Close the rear of a control cabinet. The opening in its 40 mm tube frame is 720 × 620 mm, and its middle is 450 mm above the floor. Inside, a 480 mm wide mounting plate covers the middle, 35 mm from the skin.

Seen from behind, x and y from the middle:
- two 120 mm fans, 25 mm deep, screws 105 mm square: −295, −220 and 295, 245
- main switch, 48 mm square, 55 mm deep, 36 mm screw square: 295, 155; the axis of its handle must be at least 600 mm up
- M16 cable glands: 295, −240; −295, 200; −262, 165
- air regulator, two M4 screws 28 mm apart: −295, 100
- M4 earth stud: 295, −180

The skin becomes part of the painted frame. Dry hall, 40 a year.

This is a flat 718 × 618 mm sheet that lies in the opening and is welded to the frame, so it needs no folds. It has 1 mm of play on each side, as a welded frame that comes out slightly small won't take a sheet of the full 720 × 620 mm. The sheet is centred in the opening, and the weld closes the 1 mm gap all round. DC01 at 1.5 mm is enough, as the frame carries the load.

Every hole is cut in one laser run. The fans get 114 mm openings with 4.5 mm screw holes. One fan is low at one side and the other high at the opposite side, so air has to cross the cabinet. The fittings have their centres in the two strips beside the mounting plate, where the 55 mm deep switch has room.

The switch is the tight one. At y = 155 its axis is 605 mm above the floor, 5 mm over the limit, and the upper fan leaves little room to raise it. Its shaft gets a 12.5 mm hole. The glands get 16.5 mm, and the earth stud is pressed into a 4 mm hole. The stud's thread and a 12 mm circle round it on the inside are masked before painting, as paint under the earth lug can break the earth connection.

CAD program (build123d, mm):

```python
"""Back skin."""

from build123d import *

WIDTH = 800
TUBE = 40
SKIN = 1.5
SKIN_PLAY = 1  # on each side, as the welded frame can come out slightly small
CABINET_H = 700
BAY_W = WIDTH - 2 * TUBE
BAY_H = CABINET_H - 2 * TUBE
FANS_AT = ((-295, -220), (295, 245))
FAN = 120
FAN_HOLES = 105
ISOLATOR_AT, ISOLATOR_HOLES = (295, 155), 36  # IEC 60204-1 asks for its handle 600 or more above the floor
MAINS_AT, AIR_SET_AT, AIR_IN_AT, EARTH_AT = (295, -240), (-295, 100), (-295, 200), (295, -180)
DUMP_LEAD_AT = (-262, 165)
CLEAR = {3: 3.4, 4: 4.5, 5: 5.5, 6: 6.6, 8: 9}
CUT = Mode.SUBTRACT

with BuildPart() as skin:
    with BuildSketch():
        Rectangle(BAY_W - 2 * SKIN_PLAY, BAY_H - 2 * SKIN_PLAY)
        for centre in FANS_AT:
            with Locations(centre):
                Circle(FAN / 2 - 3, mode=CUT)
                with GridLocations(FAN_HOLES, FAN_HOLES, 2, 2):
                    Circle(CLEAR[4] / 2, mode=CUT)
        with Locations(ISOLATOR_AT):
            Circle(6.25, mode=CUT)
            with GridLocations(ISOLATOR_HOLES, ISOLATOR_HOLES, 2, 2):
                Circle(CLEAR[4] / 2, mode=CUT)
        with Locations(MAINS_AT, AIR_IN_AT, DUMP_LEAD_AT):
            Circle(8.25, mode=CUT)
        with Locations(AIR_SET_AT), GridLocations(28, 0, 2, 1):
            Circle(CLEAR[4] / 2, mode=CUT)
        with Locations(EARTH_AT):
            Circle(2, mode=CUT)  # the stud's thread and a 12 mm circle round it inside are masked before painting
    extrude(amount=-SKIN)

result = skin.part
```
